A navigation scanner stands on a pole on the roof of a thin sheet-metal box, and the box hangs on a mast. The roof alone is too soft, so a part inside the box must take the pole's load to the mast.

Datum: x from the centreline, y rearward from the front of the truck's skirt (the bumper stands 170 mm ahead of it), z from the floor. The roof's inner face is at z 2,122 and the back wall's inner face at y 487. The pole's square foot sits on the roof at x 0, y 385, with M6 screws from above at ±40 in both directions. Its cables come down the middle through a 25 mm grommet. Behind the back wall the mast has M8 threads at x ±45, z 2,065.

Allow for somebody pushing the scanner with 100 N, 580 mm above the roof. Other equipment leaves you x ±85, above z 2,030. Volume: 200 a year.

The load has to turn a corner, from roof to back wall, so this is one folded angle, 140 mm wide, laser-cut from 6 mm S235.

The upper leg lies under the roof and reaches to y 331, beyond the foot's front screws. The foot's screws pull roof and bracket together into tapped holes, so nobody has to hold nuts inside the box. The grommet is pressed into a 25 mm hole in this leg, from below.

The rear leg drops 85 mm, to z 2,037, and two M8 screws clamp it through the box's wall to the mast.

The weakest section is the row of M8 holes, where 122 mm of width remains. The push acts 639 mm above it and makes 64 N·m: 64,000 / (122 × 36 / 6) = 87 MPa. In 3 mm sheet the same moment would give over 300 MPa and bend the leg for good.

The model, in FreeCAD:

```python
"""Pole bracket. It ties the pole through the box to the mast."""

import math

import FreeCAD as App
import Part
from FreeCAD import Vector


def pair(u):
    return (-u, u)


def grid(us, vs):
    return [(u, v) for u in us for v in vs]


def around(centre, places):
    return [(centre[0] + u, centre[1] + v) for u, v in places]


PASS = {3: 3.4, 4: 4.5, 5: 5.5, 6: 6.6, 8: 9, 10: 11, 12: 13.5, 16: 17.5}  # ISO 273 clearance holes
GROMMET = 25
BULK_Y, BULK_T = 478, 12
BACK_Y = BULK_Y + BULK_T
BOX_Z = (1832, 2124)
BOX_T = 2
BOX_BACK_T = 3
BOX_INSIDE = BACK_Y - BOX_BACK_T
BRACKET_BOLTS = grid(pair(45), [2065])
POLE_Y = 385
POLE_FLANGE = 108
POLE_SCREWS = grid(pair(40), pair(40))
BRACKET_X, BRACKET_T, BRACKET_DROP = 70, 6, 85


def rounds(axis, d, start, end, places=((0, 0),)):
    """Cylinders along an axis; each place gives the other two coordinates in the order x, y, z."""
    along = {"x": Vector(1, 0, 0), "y": Vector(0, 1, 0), "z": Vector(0, 0, 1)}[axis]
    cylinders = []
    for u, v in places:
        base = {"x": Vector(start, u, v), "y": Vector(u, start, v), "z": Vector(u, v, start)}[axis]
        cylinders.append(Part.makeCylinder(d / 2, end - start, base, along))
    return cylinders


top = BOX_Z[1] - BOX_T
bottom = top - BRACKET_DROP
front = POLE_Y - POLE_FLANGE / 2
inner = BRACKET_T  # bend radii
outer = inner + BRACKET_T
bend_y, bend_z = BOX_INSIDE - outer, top - outer


def point(y, z):
    return Vector(-BRACKET_X, y, z)


def bend(radius):
    """Quarter arc from the upright leg to the top leg."""
    middle = radius * math.sqrt(0.5)
    return Part.Arc(
        point(bend_y + radius, bend_z),
        point(bend_y + middle, bend_z + middle),
        point(bend_y, bend_z + radius),
    ).toShape()


section = Part.Wire([
    Part.makeLine(point(BOX_INSIDE, bottom), point(BOX_INSIDE, bend_z)),
    bend(outer),
    Part.makeLine(point(bend_y, top), point(front, top)),
    Part.makeLine(point(front, top), point(front, top - BRACKET_T)),
    Part.makeLine(point(front, top - BRACKET_T), point(bend_y, top - BRACKET_T)),
    bend(inner),
    Part.makeLine(point(BOX_INSIDE - BRACKET_T, bend_z), point(BOX_INSIDE - BRACKET_T, bottom)),
    Part.makeLine(point(BOX_INSIDE - BRACKET_T, bottom), point(BOX_INSIDE, bottom)),
])
bracket = Part.Face(section).extrude(Vector(2 * BRACKET_X, 0, 0))

holes = rounds("y", PASS[8], BOX_INSIDE - BRACKET_T, BOX_INSIDE, BRACKET_BOLTS)
holes += rounds("z", GROMMET, top - BRACKET_T, top, [(0, POLE_Y)])
holes += rounds("z", 6, top - BRACKET_T, top, around((0, POLE_Y), POLE_SCREWS))
bracket = bracket.cut(holes)

result = bracket
Part.show(result)
```
